- Carries the foot of an upright lead screw in a pallet lift; four per machine, 400 a year.
- Datum: the screw's axis, at the top face of a 5 mm steel floor pan with a 46.4 mm hole. The pan may be tapped.
- Bearings: two 7202 angular-contact bearings, 15 x 35 x 11 mm each, stacked; the lower face of the pair is 2 mm above the datum.
- A bearing nut of 25 mm diameter is fitted from below with a socket that needs 36 mm.
- Above runs a chain: underside 28.7 mm up, plates reaching in to 21.8 mm from the axis, and a link clip hanging up to 4 mm lower.
- Loads: 5 kN down the screw; 1.1 kN sideways at 35.5 mm height.
- The pan is 36 mm above the floor; keep 30 mm free.

Bearing seat, spigot and flange must be concentric and square, so the housing is turned from C45 in two chuckings and blackened.

A 46 mm spigot centres it in the pan and ends level with the pan's underside. The 92 mm flange, 7 mm thick, spreads the thrust. Four M5 screws on a 78 mm circle clear the body and hold it against the sideways pull: 1.1 kN x 35.5 mm = 39 N m.

The bearings stand on a lip 2.5 mm thick with a 29 mm bore, which lets the nut through. Its shear is 5000 / (π x 35 x 2.5) = 18 MPa. Below the lip the bore opens to 36 mm for the socket. A circlip in a 37 mm groove closes the top.

The last 5 mm of the body is necked to 42 mm. It thus stays inside the chain's plates and clip, and its top at 28 mm passes just under the chain.

CAD program (build123d, mm):

```python
"""Bearing housing, upright on the screw's axis. z = 0 is the floor; the datum, the pan's top face, is at z = 41."""

import math
from build123d import *

CLEAR = {3: 3.4, 4: 4.5, 5: 5.5, 6: 6.6, 8: 9}  # ISO 273 medium
PAN_LOW = 36
PAN_TOP = 41
FOOT_BEARING, FOOT_BEARING_Z = (15, 35, 11), 43  # ISO 15 size 7202
HOUSING_D, HOUSING_FLANGE, HOUSING_T, HOUSING_PCD, HOUSING_TOP = 46, 92, 7, 78, 69
HOUSING_NECK, SPANNER_ROOM = (42, 64), 36  # inside the chain's plates and its link's clip; round the socket for the bearing nut
CUT = Mode.SUBTRACT


def ring(pcd, count, start=45):
    """Points on a bolt circle."""
    turns = [math.radians(start + 360 * k / count) for k in range(count)]
    return [(pcd / 2 * math.cos(a), pcd / 2 * math.sin(a)) for a in turns]


def outline(*points, mode=Mode.ADD):
    """A polygon in the open sketch, whichever way its points run."""
    area = sum(a[0] * b[1] - b[0] * a[1] for a, b in zip(points, points[1:] + points[:1]))
    Polygon(*(points if area > 0 else points[::-1]), align=None, mode=mode)


def drill(plane, d, spots, depth):
    """Round holes in the open part, from a plane against its normal."""
    with BuildSketch(plane) as holes:
        with Locations(*spots):
            Circle(d / 2)
    extrude(holes.sketch, amount=-depth, mode=CUT)


def rod(d, z0, z1, at=(0, 0), mode=Mode.ADD, plane=Plane.XY):
    with Locations(plane * Pos(*at, (z0 + z1) / 2)):
        Cylinder(d / 2, abs(z1 - z0), mode=mode)


def contour(steps):
    """(radius, z) points of a turned piece from its (diameter, z) or (diameter, z, chamfer) corners."""
    corners, points = [Vector(s[0] / 2, s[1]) for s in steps], []
    for k, (step, p) in enumerate(zip(steps, corners)):
        if len(step) > 2 and step[2]:
            points += [p + (q - p).normalized() * step[2] for q in (corners[k - 1], corners[(k + 1) % len(steps)])]
        else:
            points.append(p)
    return [(p.X, p.Y) for p in points]


def turn(steps, mode=Mode.ADD):
    """Revolves such a contour about Z in the open part."""
    with BuildSketch(Plane.XZ) as half:
        outline(*contour(steps))
    revolve(half.sketch, Axis.Z, mode=mode)


FOOT_TOP = FOOT_BEARING_Z + 2 * FOOT_BEARING[2]
HOUSING = [(SPANNER_ROOM, PAN_LOW, 0.5), (HOUSING_D, PAN_LOW, 0.8), (HOUSING_D, PAN_TOP), (HOUSING_FLANGE, PAN_TOP, 0.5), (HOUSING_FLANGE, PAN_TOP + HOUSING_T, 0.8), (HOUSING_D, PAN_TOP + HOUSING_T),
           (HOUSING_D, HOUSING_NECK[1], 0.5), HOUSING_NECK, (HOUSING_NECK[0], HOUSING_TOP, 0.5), (FOOT_BEARING[1], HOUSING_TOP, 0.6), (FOOT_BEARING[1], FOOT_BEARING_Z),
           (29, FOOT_BEARING_Z), (29, FOOT_BEARING_Z - 2.5), (SPANNER_ROOM, FOOT_BEARING_Z - 2.5)]
HOUSING_GROOVE = (37, FOOT_TOP, FOOT_TOP + 1.6)  # DIN 472 35

with BuildPart() as part:
    turn(HOUSING)
    rod(*HOUSING_GROOVE, mode=CUT)
    drill(Plane.XY.offset(PAN_TOP + HOUSING_T), CLEAR[5], ring(HOUSING_PCD, 4), HOUSING_T)

result = part.part
```
